A locking lever on a robot tool changer needs the underside half of its finger knob. Taking the lever's lower face as datum, the lever is 2.8 mm thick and has an 8.1 mm through hole. From above, the other half of the knob sends down a 4.56 mm plastic peg that ends 1.2 mm below the datum, its last 1 mm being a 4.72 mm barb. This piece must locate the knob in the hole, carry a sideways push of up to 250 N into the lever, and keep the peg for good. There is 12 mm of free height below the lever, and 20 mm of width. Oil mist is present. The shop turns and mills, has no moulds, and makes 1,000 a year.

The side load decides the shape. An 8 mm boss reaches 2.6 mm into the lever's hole, of which 2.3 mm bears below its chamfer, so 250 N presses on it with 250 / (8 × 2.3) = 14 MPa, which acetal carries easily. The boss stops 0.2 mm short of the lever's top face, so both buttons close on the steel and not on each other.

The socket is 4.5 mm wide and 4 mm deep, which grips the peg by 0.06 mm. Its last 1.3 mm opens to 4.9 mm, and the 1 mm barb snaps out into that groove. A 0.3 mm lead-in helps the barb to enter.

Below the lever is a dished button, 16.5 mm across and 3.4 mm high, with a rounded rim. The whole piece is turned from acetal rod, including the undercut, which a small boring tool reaches.

The model, in OpenSCAD:

```openscad
// Lower knob, drawn upside down: z = 0 is the lever's lower face, and z grows downward from there.

$fn = 96;
EPS = 0.01;

EDGE = 0.3;
KNOB_D = 16.5;
KNOB_H = 3.4;
KNOB_ROUND = 1.7;
DISH_D = 12.5;
DISH_DEPTH = 0.6;
BOSS_D = 8;
BOSS_H = 2.6; // the lower half reaches into the lever
PEG_HOLE_D = 4.5;
PEG_HOLE_DEPTH = 4;
UNDERCUT_D = 4.9;
UNDERCUT_W = 1.3;

function arc(center, r, from, to, steps) =
    [for (i = [0:steps])
        let (a = from + (to - from) * i / steps)
        center + r * [cos(a), sin(a)]];

// Half the section of a dished button.
module knob_section() {
    dish_r = (pow(DISH_D / 2, 2) + pow(DISH_DEPTH, 2)) / (2 * DISH_DEPTH);
    dish_angle = asin(DISH_D / 2 / dish_r);
    dish = [for (i = [23:-1:1])
        let (a = dish_angle * i / 24)
        [dish_r * sin(a), KNOB_H - DISH_DEPTH + dish_r * (1 - cos(a))]];

    polygon(concat(
        [[0, 0], [KNOB_D / 2, 0]],
        arc([KNOB_D / 2 - KNOB_ROUND, KNOB_H - KNOB_ROUND], KNOB_ROUND, 0, 90, 24),
        [[DISH_D / 2, KNOB_H]],
        dish,
        [[0, KNOB_H - DISH_DEPTH]]
    ));
}

module boss() {
    translate([0, 0, -BOSS_H])
        cylinder(h = EDGE, r1 = BOSS_D / 2 - EDGE, r2 = BOSS_D / 2);
    translate([0, 0, EDGE - BOSS_H])
        cylinder(h = BOSS_H - EDGE + EPS, d = BOSS_D);
}

// The peg's hole, with a lead-in at the mouth and an undercut at the end.
module peg_hole() {
    r = PEG_HOLE_D / 2;
    end = PEG_HOLE_DEPTH - BOSS_H;
    rotate_extrude()
        polygon([
            [0, -BOSS_H - EPS],
            [r + EDGE + EPS, -BOSS_H - EPS],
            [r, -BOSS_H + EDGE],
            [r, end - UNDERCUT_W],
            [UNDERCUT_D / 2, end - UNDERCUT_W],
            [UNDERCUT_D / 2, end],
            [0, end]
        ]);
}

module knob() {
    difference() {
        union() {
            rotate_extrude() knob_section();
            boss();
        }
        peg_hole();
    }
}

knob();
```
